This upright hangs from a gimbal's pan arm and carries the roll motor, 1,000 a year. From the roll axis on its front face: the arm's underside is 165 mm up, with four M3 screws on 35 x 22 mm, centred 17.5 mm back. The motor bolts to the front, 56 mm across, with four M2.5 bolts on a 51 mm circle; a 45 mm encoder board and an 8 mm high nut stick out behind it, and a 14 mm deep cap covers them from the rear. An open-faced electronics box, 90 mm tall and 44 mm wide, sits on the back, centred 96 mm up. Two 2.2 mm tapping screws hold it from inside the column: seen from the front, one is 38 mm above the box's centre and 11 mm to the right, the other 38 mm below and 11 mm to the left. Its leads run to arm and motor and should be hidden but reachable. The motor holds 2.8 kg, centred 149 mm ahead of the front face, at up to 5 g.

Leads and bending both want a hollow section. I mill a 46 x 35 mm channel from 6061 with 2 mm walls, open at the front under a screwed cover, so the leads can be laid in and reached again.

At the 34 x 62 mm window behind the electronics box the load is 137 N at about 168 mm, or 23 N m; on a section modulus of some 950 mm³ that is 24 MPa, low for 6061. The worst section is further down, across the eye at the motor's upper bolts: bore and bolt holes leave 12 mm of width, 11 mm thick, or some 240 mm³. The load's lever is 154.5 mm there, which makes 21 N m; if the eye took all of it alone, it would see 88 MPa, still under a third of the 276 MPa at which 6061-T6 yields.

At the foot the column widens into a 56 mm eye, 11 mm thick. Its 46 mm bore clears the encoder board, and the step behind it makes room for the cap. An 18 mm slot joins duct and eye for the leads. The top is solid for 12 mm, tapped M3 and pierced by a 14 mm cable hole. Three 6.5 mm ports open in the sides.

The model, in CadQuery:

```python
"""Column. From the roll axis on its front face."""

import cadquery as cq

M2, M25, M3 = 2, 2.5, 3
CLEAR = {M2: 2.4, M25: 2.9}
DRIVE_D = 56
DRIVE_BORE = 46
DRIVE_PCD = 51
CAP_L, CAP_T, EXIT_W = 14, 2, 18
SKIN = 2
COLUMN_W = 46
COLUMN_D = 35
COLUMN_H = 165
COLUMN_EYE = 11
COLUMN_STEP = 29
DUCT, COLUMN_WINDOW, COLUMN_WAY, COLUMN_SCREWS = (40, 153), (34, 62), 14, (35, 22)
FRONT_COVER, FRONT_SCREWS, BOX_Z = (30, 163), (26, 123), 96
PORTS, PORT_HOLE = [(-1, 24, 142), (-1, 24, 72), (1, 8, 126)], 6.5  # side, depth, height
BOX_SCREWS = [(-38, -11), (38, 11)]


def side(y=0, z=0):
    """Workplane parallel to the front face; a negative extrusion goes into the column."""
    return cq.Workplane("XZ", origin=(0, y, z))


def top():
    return cq.Workplane("XY", origin=(0, COLUMN_D / 2, COLUMN_H))


half = COLUMN_W / 2
column = (
    side(z=COLUMN_H / 2)
    .rect(COLUMN_W, COLUMN_H)
    .extrude(-COLUMN_D)
    .union(side().circle(DRIVE_D / 2).extrude(-COLUMN_D))
    .edges("|Y")
    .filter(lambda e: abs(abs(e.Center().x) - half) < 0.01 and e.Center().z < DRIVE_D / 2)
    .fillet(16)
)

column = (
    column
    .cut(side(y=COLUMN_EYE).rect(2 * DRIVE_D, 2 * COLUMN_STEP).extrude(-COLUMN_D))
    .cut(side().circle(DRIVE_BORE / 2).extrude(-COLUMN_EYE))
    .cut(
        side(z=sum(DUCT) / 2)
        .rect(COLUMN_W - 2 * SKIN, DUCT[1] - DUCT[0])
        .extrude(SKIN - COLUMN_D)
        .edges("|Y")
        .fillet(6)
    )
    .cut(side(z=COLUMN_STEP).rect(EXIT_W, DUCT[0]).extrude(-COLUMN_EYE - CAP_L + CAP_T + 1))
    .cut(side(z=BOX_Z).rect(*COLUMN_WINDOW).extrude(-COLUMN_D).edges("|Y").fillet(6))
    .cut(side().polarArray(DRIVE_PCD / 2, 45, 360, 4).circle(CLEAR[M25] / 2).extrude(-COLUMN_EYE))
    .cut(side(z=sum(FRONT_COVER) / 2).rarray(*FRONT_SCREWS, 2, 2).circle(M25 / 2).extrude(-7))
    .cut(
        side(y=COLUMN_D)
        .pushPoints([(-y, BOX_Z - x) for x, y in BOX_SCREWS])
        .circle(CLEAR[M2] / 2)
        .extrude(SKIN)
    )
    .cut(top().rarray(*COLUMN_SCREWS, 2, 2).circle(M3 / 2).extrude(-9))
    .cut(top().circle(COLUMN_WAY / 2).extrude(DUCT[1] - COLUMN_H))
)

for hand, y, z in PORTS:
    port = cq.Workplane("YZ", origin=(hand * half, y, z)).circle(PORT_HOLE / 2).extrude(-hand * SKIN)
    column = column.cut(port)

result = column
```
